The tilting cradle of a welding positioner hangs on two stub shafts, one on each cheek plate. Distances run outward from the cheek's outer face.

- The cheek is 31.75 mm thick, structural steel, with a 50 mm bore.
- On one side a gear sector lies against the cheek. It is 31.75 mm thick and centres on the shaft with a 70 mm bore. A recess 10 mm wide and 10 mm deep surrounds that bore at the cheek.
- A 9 mm spacer needs a shoulder at 52.25 mm.
- Then comes a bearing of 60 mm bore, from 61.25 to 95.25 mm, slid on by hand.
- A 60 mm clamping collar follows, to 117.25 mm.
- The bearing carries 33 kN in service and 58 kN if the cradle runs onto its stops.
- It swings slowly through 135°.
- One design serves both sides: 120 a year.

Everything on this shaft is round and coaxial, so it is turned from bar. It will be welded to the cheek, which points to S355, a readily weldable steel.

A 49.94 mm spigot fills the cheek's bore through its full thickness. Outside it a 69.94 mm collar seats on the cheek and centres the gear; the recess in the gear leaves room for a weld bead round the collar. The collar ends in the shoulder at 52.25 mm. From there a 59.97 mm journal takes spacer, bearing and clamping collar, with clearance to slide them on, and runs to 148.25 mm.

Bending is greatest where the collar meets the cheek. The bearing's centre is 78.25 mm out, so 33 kN gives 77 MPa in the collar and the 58 kN stop load 135 MPa. The spigot alone would see 371 MPa at 58 kN, beyond S355's yield, so the weld round the collar must share the load.

CAD program (CadQuery, mm):

```python
"""Trunnion."""

import cadquery as cq

CHEEK_T = 31.75
LEAD_IN = 1
CHEEK_Y = 476
CHEEK_OUT = CHEEK_Y + CHEEK_T
JOURNAL_D, COLLAR_D, TRUNNION_END, SHAFT_PLAY = 60, 70, 656, 0.03
CHEEK_BORE = 50
SHOULDER_Y = 560

# Diameters in a row, the second one the largest, with lead-ins at the ends and on the collar.
trunnion = (
    cq.Workplane("XY", origin=(0, 0, -CHEEK_T))
    .circle((CHEEK_BORE - 2 * SHAFT_PLAY) / 2)
    .extrude(CHEEK_T)
    .faces("<Z").edges().chamfer(LEAD_IN)
    .faces(">Z").workplane()
    .circle((COLLAR_D - 2 * SHAFT_PLAY) / 2)
    .extrude(SHOULDER_Y - CHEEK_OUT)
    .faces(">Z").edges().chamfer(LEAD_IN)
    .faces(">Z").workplane()
    .circle((JOURNAL_D - SHAFT_PLAY) / 2)
    .extrude(TRUNNION_END - SHOULDER_Y)
    .faces(">Z").edges().chamfer(LEAD_IN)
)

result = trunnion
```
